A bought clamping lever with a 40 mm long M8 stud and a 16 mm collar holds a tube mount on an instrument's arm. The stud passes a 10 mm thick foot and screws into a 12 mm thick carrier, behind which the arm's face lies directly; it must not reach that face. This piece stands between collar and foot and passes on the clamping force, taken as 5 kN. Two M5 cap heads, 8.5 mm wide, sit on the foot 16 mm either side of the stud. Two pieces a year, indoors.

The stud is too long for the joint: past the 10 mm foot, 30 mm would be left for a 12 mm thread. A 19 mm sleeve takes up the difference. The stud then enters the carrier by 40 - 19 - 10 = 11 mm and stops 1 mm short of the arm.

The outside is 16 mm, like the lever's collar, and clears the M5 heads by 3.75 mm. The bore is 9 mm, a normal clearance for M8. That leaves 137 mm² of wall, so 5 kN presses it with 36 MPa, comfortable for 6061-T6.

It is turned from bar and parted off. Small 0.3 mm chamfers keep burrs off the seats at both outer edges and at one end of the bore. The bore's other end, at z = 0, has none: the sleeve is parted off there, and that edge must be deburred by hand before the sleeve is fitted.

The model, in FreeCAD:

```python
"""Lever sleeve."""

import FreeCAD as App
import Part
from FreeCAD import Vector

SLEEVE_D = 16
SLEEVE_L = 19
CLEAR = {3: 3.4, 4: 4.5, 5: 5.5, 6: 6.6, 8: 9}


def turned(*profile):
    """A solid of revolution about z from (radius, z) corners."""
    points = [Vector(r, 0, z) for r, z in profile]
    face = Part.Face(Part.makePolygon(points + points[:1]))
    return face.revolve(Vector(0, 0, 0), Vector(0, 0, 1), 360)


inner = CLEAR[8]
outer = SLEEVE_D
length = SLEEVE_L
edge = 0.3

a, b = inner / 2, outer / 2

result = turned((a, 0), (b - edge, 0), (b, edge), (b, length - edge), (b - edge, length), (a + edge, length), (a, length - edge))
Part.show(result)
```
